At each rear corner of a cutting machine, the folded fabric cover of a guide track ends just ahead of the rear panel. We need the hood that closes this corner from above and behind. Measure forward from the rear panel's outer face and up from the side panel's top edge. The fabric cover's end frame stands 153 forward and is 82 high, and its screwed foot lies between 123 and 153 forward. The rear panel has two M4 nuts, 120 apart and 34 up.

Flat cheeks, 1.9 thick, are welded to both ends, and with them the hood may be 200 wide. It keeps dust and sparks off the foot and may be leaned on. It must come off for service. 400 a year.

The hood has to reach over the foot without touching the fabric's frame, and one bent strip of sheet does it. I use 1.9 mm DC01, laser-cut and bent twice, then powder coated white with its cheeks.

The back wall lies flat on the rear panel and rises 114. The roof runs 112 forward, then a lip 45 long slopes down by 37 degrees. The lip ends 146 forward and 87 up, so it covers most of the foot and stays 7 behind the fabric's end frame. The slope also stiffens the front edge against a leaning hand.

The strip is 196.2 wide, which leaves room for the two cheeks within 200. Two 4.5 holes in the back wall take the M4 screws, so the hood comes off from behind.

The model, in build123d:

```python
"""Rear cap.

Y 0 is the cap's rear face, 1.9 behind the rear panel's outer face, and forward is -Y. Z runs up from the floor;
the side panel's top edge lies at 725.9. The y values below are measured from the machine's front, 4900 ahead of Y 0.
"""

import math
from build123d import *

def grid(us, vs):
    return [(u, v) for u in us for v in vs]


def pair(half, middle=0):
    return middle - half, middle + half


def around(centres, spots):
    return [(a + u, b + v) for a, b in centres for u, v in spots]


SKIN = 1.9  # covers
CLEAR = {3: 3.4, 4: 4.5, 5: 5.5, 6: 6.6, 8: 9, 10: 11}  # clearance holes to ISO 273
BODY_L = 4900
REAR_CAP_Z = 840
REAR_CAP_W = 200
REAR_CAP_BROW = (4788, REAR_CAP_Z)  # (y, z)
REAR_CAP_LIP = (4752, 813)
BED_TOP = 724
PANEL_TOP = BED_TOP + SKIN
REAR_CAP_SCREWS = grid(pair(60), [760])
SKETCH_PLANES = {"x": Plane.YZ, "y": Plane.XZ, "z": Plane.XY}
WAYS = {"x": Vector(1, 0, 0), "y": Vector(0, 1, 0), "z": Vector(0, 0, 1)}
CUT = Mode.SUBTRACT


def push(sketch, axis, start, end, mode=Mode.ADD):
    """Extrudes a sketch from start to end along "x", "y", "z" or the normal of a plane."""
    plane, way = (axis, axis.z_dir) if isinstance(axis, Plane) else (SKETCH_PLANES[axis], WAYS[axis])
    laid = sketch.moved(Pos(way * min(start, end)) * plane.location)
    extrude(laid, amount=abs(end - start), dir=way, mode=mode)


def prism(axis, corners, start, end, mode=Mode.ADD):
    """An extruded outline; a corner is (u, v), or (u, v, radius) if it is rounded."""
    with BuildSketch() as outline:
        Polygon(*[c[:2] for c in corners], align=None)
        for u, v, radius in (c for c in corners if len(c) == 3):
            fillet(outline.vertices().sort_by(lambda at: math.hypot(at.X - u, at.Y - v))[0], radius)
    push(outline.sketch, axis, start, end, mode)


def bosses(axis, spots, d, start, end, mode=Mode.ADD):
    with BuildSketch() as outline:
        with Locations(*spots):
            Circle(d / 2)
    push(outline.sketch, axis, start, end, mode)


def holes(axis, spots, d, start, end):
    bosses(axis, spots, d, start, end, CUT)


def beside(line, gap):
    """The line that runs at a gap to the left of an open line."""
    ways = [(Vector(*b[:2]) - Vector(*a[:2])).normalized() for a, b in zip(line, line[1:])]
    lefts = [Vector(-way.Y, way.X) for way in ways]
    moved = [Vector(*at[:2]) + (a + b) * gap / (1 + a.dot(b)) for at, a, b in zip(line, lefts[:1] + lefts, lefts + lefts[-1:])]
    return [(at.X, at.Y) for at in moved]


def folded(axis, line, t, start, end):
    """Sheet bent along a line, with the metal to its left (to its right if t is negative).
    The inside radius is the gauge rounded up, or a corner's third number."""
    near, far = [at[:2] for at in line], beside(line, t)
    for k in range(1, len(line) - 1):
        a, b, c = (Vector(*at[:2]) for at in line[k - 1:k + 2])
        inside = line[k][2] if len(line[k]) == 3 else math.ceil(abs(t))
        radii = (inside + abs(t), inside) if (b - a).cross(c - b).Z * t > 0 else (inside, inside + abs(t))
        near[k], far[k] = (*near[k], radii[0]), (*far[k], radii[1])
    prism(axis, near + far[::-1], start, end)


with BuildPart() as part:
    line = [(BODY_L, PANEL_TOP), (BODY_L, REAR_CAP_Z), REAR_CAP_BROW, REAR_CAP_LIP]
    folded("x", around([(-BODY_L, 0)], line), SKIN, *pair(REAR_CAP_W / 2 - SKIN))
    holes("y", REAR_CAP_SCREWS, CLEAR[4], -SKIN, 0)

result = part.part
```
